This is the left track of a toy robot lamp. It only looks like a track: it hides two wheels and holds the side together. Coordinates are (along, up) from lamp centre and floor, rear positive; depths are from the track's mid-plane, outward positive.

- Body: 2.6 mm screws from below at −10.4 and 13.25 along, depth 0, through 8.85 mm sleeves. The sleeves end 24.5 up; the clamped face is 32.5 up.
- Side panel: face at +20, edge a belt round circles of radius 27.65 at (−40, 33) and 33.15 at (31, 38.5). Its 5.4 mm bosses take 2.6 mm screws from the inner side and end at +7.5, at (−54, 33), (24.5, 15.5) and (51, 26).
- Wheels: 20 mm, 7 wide, at (−36, 10) and (40, 10), centred at +5, on 3 mm pins from −2.8. A drag spring between the side panel and the rear wheel presses the wheel's rim on the track with 8 N.
- Driver access from below at −18 and 16 along, depth +9.5.
- The mudguard's edge is 45.6 up at centre, rising 4.2° rearward. Its inner wall is at −20.3.

Loads: 50 N down, 90 N outward on the panel. 100,000 a year.

The track has to look like a belt, carry wheels and take screws from two directions. I make it one ABS moulding: a belt 40 mm wide, open at both sides, with a 1.5 mm web in its mid-plane. The belt tapers both ways from the middle, so the two mould halves draw off sideways. A slide from below cores the screw wells, driver ways and wheel slots.

Sixteen tread bars stand round the bottom and ends. The lowest are 2 mm off the floor, so only the wheels touch. The web dips to 23.5 mm between the ends to pass under the sleeves at 24.5.

Two 8.6 mm towers rise through the sleeves to the clamped face. Three posts meet the panel's bosses in sockets 1 mm deep, which locate the panel before its screws go in. Beside the rear wheel the pin's boss widens to 16.6 mm, a pad for the rim to rub on. The wheel slot cuts back the pad's lower part, so only the upper 210° or so of the rim bears on it. That is more than half a turn, so the spring, which pushes along the pin, doesn't tip the wheel. The belt's ends run 3 mm up behind the mudguard's edge, so no gap shows.

The model, in CadQuery:

```python
"""Left track. Drawn lying: x along the robot, y up, z outward."""

import cadquery as cq
from math import acos, atan2, cos, degrees, dist, radians, sin, tan

wall = 1.5
draft = 0.6
big_hole = 2.9
big_boss = 5.4
big_well = 5.8
bowl_floor = 34
tower_d = 8.6
socket_depth = 1
deck_screws = [(side * 43.5, y) for side in (1, -1) for y in (-18, 16)]
skirt_front, skirt_slope = (-72, 40.3), 4.2
hub_centres, track_bottom = ((-40, 33), (31, 38.5)), 3.9
track_radii = [z - track_bottom for _, z in hub_centres]
track_x, track_half, track_crown, track_edge = 34, 20, 0.7, 1.3
track_lap = 3
bar_half, bar_w, bar_h = 17.3, 3.1, 1.2
bar_spaces = 6
bar_pitch = (hub_centres[1][0] - hub_centres[0][0]) / bar_spaces
bar_front, bar_rear = (22.5, 4), (19, 5)  # degrees apart, and how many, round each end
track_web = [(-80, 0), (80, 0), (80, 44), (44, 44, 6), (22, 23.5, 4), (-19, 23.5, 4), (-50, 39.5, 6), (-80, 39.5)]
pod_screw_ys = [hub_centres[0][0] + k * bar_pitch for k in (2.5, 4.5)]
panel_screws, post_h = [(-54, 33), (24.5, 15.5), (51, 26)], 7.5  # the rear two take the drag spring's thrust
wheel_d, wheel_w, wheel_x, wheel_ys, wheel_play = 20, 7, 39, (-36, 40), 0.3
wheel_rim_r = 8
wheel_hub_w = 6.6
drag_fitted = 5.3
drag_x = wheel_x + wheel_hub_w / 2
axle_x = 31.2
axle_boss = 6
axle_bore = 3.15
axle_play = 0.3


def lean(height, angle=draft):
    return height * tan(radians(angle))


def polar(r, angle, centre=(0, 0)):
    return (centre[0] + r * cos(radians(angle)), centre[1] + r * sin(radians(angle)))


def pin(d, tip, root, angle=draft):
    """A drafted boss or core pin along z, d across at its tip."""
    height = abs(root - tip)
    return cq.Solid.makeCone(d / 2, d / 2 + lean(height, angle), height, cq.Vector(0, 0, tip), cq.Vector(0, 0, root - tip))


def rod(d, start, end):
    return cq.Solid.makeCylinder(d / 2, abs(end - start), cq.Vector(0, 0, min(start, end)))


def pilot(d, floor, mouth):
    """A drafted blind hole along z, d across half way down, with a lead-in at its mouth."""
    way = 1 if mouth > floor else -1
    return pin(d - lean(abs(mouth - floor)), floor, mouth).fuse(pin(d, mouth - 0.3 * way, mouth + 0.1 * way, 40))


def fin(length, width, tip, root, angle=draft):
    """A drafted rib along z, length x width at its tip."""
    grow = 2 * lean(abs(root - tip), angle)
    return (
        cq.Workplane(origin=(0, 0, root))
        .rect(length + grow, width + grow)
        .workplane(offset=tip - root)
        .rect(length, width)
        .loft(ruled=True)
        .val()
    )


def belt(centres, radii, grow, z):
    """The outline of a belt round two wheels."""
    (a, b), (ra, rb) = centres, (r + grow for r in radii)
    slope, spread = degrees(atan2(b[1] - a[1], b[0] - a[0])), degrees(acos((ra - rb) / dist(a, b)))
    return (
        cq.Workplane(origin=(0, 0, z))
        .moveTo(*polar(ra, slope + spread, a))
        .threePointArc(polar(ra, slope + 180, a), polar(ra, slope - spread, a))
        .lineTo(*polar(rb, slope - spread, b))
        .threePointArc(polar(rb, slope, b), polar(rb, slope + spread, b))
        .close()
        .val()
    )


def skirt_z(y):
    return skirt_front[1] + lean(y - skirt_front[0], skirt_slope)


def track_body(edge, middle):
    """A belt whose halves taper from its middle: so far outside the track's outline at its edges and in the middle."""
    stations = [(-track_half, edge), (0, middle), (track_half, edge)]
    body = cq.Solid.makeLoft([belt(hub_centres, track_radii, grow, z) for z, grow in stations], True)
    return cq.Workplane(obj=body).clean()


def tread_bar():
    """One bar, standing on y = 0 toward -y; like the track it tapers both ways from z = 0."""
    ridge, r, swell = track_crown + bar_h, bar_w / 2 + 0.3, 0.3
    side = (
        cq.Workplane("YZ", origin=(-bar_w, 0, 0))
        .polyline([(-ridge, 0), (1, 0), (1, track_half), (-bar_h, track_half)])
        .close()
        .extrude(2 * bar_w)
    )
    return (
        cq.Workplane("XZ", origin=(0, 0.6, 0))
        .moveTo(-r - swell, 0)
        .lineTo(r + swell, 0)
        .lineTo(r, bar_half - r)
        .tangentArcPoint((-r, bar_half - r), relative=False)
        .close()
        .extrude(ridge + 1)
        .intersect(side)
        .faces("<Y")
        .edges("not <Z")
        .fillet(0.7)
        .mirror("XY", union=True)
    )


def upright(x, z=0):
    """Stands a shape drawn along z up along y."""
    return cq.Location((x, 0, z), (1, 0, 0), -90)


def track_wells():
    """What the slide cores out from below: screw wells, ways for a driver to the deck's screws, and wheel slots."""
    under = bowl_floor - wall
    screw_well = pin(big_well, under - wall, -30).fuse(rod(big_hole, under - 2, under))
    wells = [screw_well.moved(upright(y)) for y in pod_screw_ys]
    wells += [pin(big_well, track_bottom + 3, -30).moved(upright(y, x - track_x)) for x, y in deck_screws if x > 0]
    hollow = track_body(-track_edge - 0.8, -track_edge - 0.8).val()
    slot = fin(wheel_d + 1, wheel_w + 0.4, 0.7 * wheel_d, -30, 1)
    return wells + [slot.moved(upright(y, wheel_x - track_x)).cut(hollow) for y in wheel_ys]


def post_well():
    return pin(big_well, post_h - wall, -wall)


def axle_seats():
    """Where the track and the side panel end beside each wheel: the front one runs free, the rear one lies between its pad and its spring."""
    return [(y, wheel_x - wheel_w / 2, drag_x + room) for y, room in zip(wheel_ys, (wheel_play, drag_fitted))]


def axle_holes():
    return [
        pilot(axle_bore, axle_x - axle_play - track_x, inner - track_x).moved(cq.Location((y, wheel_d / 2, 0)))
        for y, inner, _ in axle_seats()
    ]


under, front = bowl_floor - wall, hub_centres[0]
bars = [cq.Location((front[0] + k * bar_pitch, track_bottom, 0)) for k in range(bar_spaces + 1)]
for (x, y), r, way, (step, count) in zip(hub_centres, track_radii, (-1, 1), (bar_front, bar_rear)):
    bars += [
        cq.Location((x, y, 0), (0, 0, 1), way * step * k) * cq.Location((0, -r, 0))
        for k in range(1, count + 1)
    ]

fittings = (
    cq.Workplane(origin=(0, 0, -wall / 2))
    .polyline([corner[:2] for corner in track_web])
    .close()
    .extrude(wall)
)
for u, v, radius in (corner for corner in track_web if len(corner) > 2):
    fittings = fittings.edges(cq.selectors.NearestToPointSelector((u, v, 0))).fillet(radius)
for (y, inner, _), d in zip(axle_seats(), (axle_boss, 2 * wheel_rim_r + 0.6)):
    fittings = fittings.union(pin(d, inner - track_x, 0).moved(cq.Location((y, wheel_d / 2, 0))))
for y in pod_screw_ys:
    fittings = fittings.union(pin(tower_d, under, 0).moved(upright(y)))
fittings = fittings.intersect(track_body(-track_edge / 2, -track_edge / 2))

track = track_body(0, track_crown)
bar = tread_bar().val()
for place in bars:
    track = track.union(bar.moved(place))
track = track.cut(track_body(-track_edge, -track_edge - 0.25)).union(fittings)

# The ends stop a little way under the mudguard
cut = cq.Plane((0, skirt_z(0) + track_lap, 0), (0, 0, -1), (1, lean(1, skirt_slope), 0))
track = track.cut(
    cq.Workplane(cut)
    .workplane(offset=-100)
    .polyline([(-30, -lean(30, 1)), (0, 0), (30, -lean(30, 1)), (30, 50), (-30, 50)])
    .close()
    .extrude(200)
)
for well in track_wells():
    track = track.cut(well)

posts = [cq.Location((x, y, 0)) for x, y in panel_screws]
for place in posts:
    track = track.union(pin(tower_d, post_h + socket_depth, 0).moved(place))
for place in posts:
    for tool in (post_well(), rod(big_hole, 0, post_h + 1), pin(big_boss + 0.2, post_h, post_h + 2, 8)):
        track = track.cut(tool.moved(place))

for y in wheel_ys:
    boss = pin(axle_boss, axle_x - axle_play - track_x - wall, 0)
    track = track.union(boss.moved(cq.Location((y, wheel_d / 2, 0))))
for hole in axle_holes():
    track = track.cut(hole)

result = track
```
